The controllers of our machine slide out in a drawer between two process heads. You design its front.

Heights are from the top of the lower head's hood. The upper head's underside is at 125. At the sides, fixed cheeks 12 mm thick leave an opening 262 wide, and the closed front should be flush with them. The drawer has push-to-open slides: the operator presses the front, it goes in up to 5 mm, and springs out. It must not rub on anything while it moves.

Behind it stands the drawer's steel tray, 1.5 mm thick, from 15 to 87 high. With the drawer closed, the tray's face is level with the backs of the cheeks. The fixed floor under the tray, from 3 to 11 high, and the fixed members of the slides begin 7 mm behind that. The tray has holes for M3 screws, put in from inside, 90 either side of the middle at heights 40 and 75. No screws should show in front.

A push of 50 N may come at the top edge. The face is wiped with dilute peroxide. Plan for 150 a year.

With push-to-open slides the front needs no handle, so it is a plain plate, 259 × 120 × 12, routed from polypropylene sheet, which stands wiping with peroxide.

Its width leaves 1.5 mm to each cheek. Set 3 mm above the hood, it has 2 mm left under the upper head. Pressed in by 5 mm, it stays 2 mm clear of the floor and the fixed slide members behind it. It can therefore move in and out without rubbing.

At 12 mm it is as thick as the cheeks and lies flush with them. The thickness also hides the fixing: four M3 threads, 90 mm either side of the middle, enter from the back. They are 8 mm deep and drilled to 9.5, which leaves 2.5 mm of unbroken face.

The plate stands 36 mm above the tray's upper edge. A 50 N push at its top edge bends it with 50 × 36 / (259 × 12² / 6) = 0.3 MPa, so it needs no ribs.

The model, in FreeCAD:

```python
"""Drawer front. z = 0 is its lower edge, 3 mm above the lower head's hood; y = 0 is its face, and y points to the rear.
HEAD_Z and BAY_Z are heights above the machine's floor."""

import FreeCAD as App
import Part
from FreeCAD import Vector

PITCH = {3: 0.5, 4: 0.7, 5: 0.8, 6: 1, 8: 1.25, 10: 1.5, 12: 1.75}
CORE = {size: round(size - pitch, 1) for size, pitch in PITCH.items()}  # tap drills
FRONT = Vector(0, -1, 0)
SIDES = (-1, 1)
PP = 12
HEAD_Z = (1302, 773)  # undersides of the head boards
BAY_Z = 1180
DRAWER_W = 259
BAY_H = HEAD_Z[0] - 1 - BAY_Z
DRAWER_TRAY_Z = 12
DRAWER_FRONT_SCREWS = [(x * 90, z) for x in SIDES for z in (25, 60)]


def block(x, y, z):
    """A box between the pairs x, y and z."""
    size = [abs(b - a) for a, b in (x, y, z)]
    return Part.makeBox(*size, Vector(min(x), min(y), min(z)))


def drill(shape, diameter, depth, starts, way):
    return shape.cut([Part.makeCylinder(diameter / 2, depth, p, way) for p in starts])


def tap(shape, size, depth, starts, way):
    """A blind thread, with its core drilled three pitches deeper."""
    shape = drill(shape, size, depth, starts, way)
    return drill(shape, CORE[size], depth + 3 * PITCH[size], starts, way)


def span(size):
    return -size / 2, size / 2


front = block(span(DRAWER_W), (0, PP), (0, BAY_H - 1))
front = tap(front, 3, 8, [Vector(x, PP, DRAWER_TRAY_Z + z) for x, z in DRAWER_FRONT_SCREWS], FRONT)

result = front
Part.show(result)
```
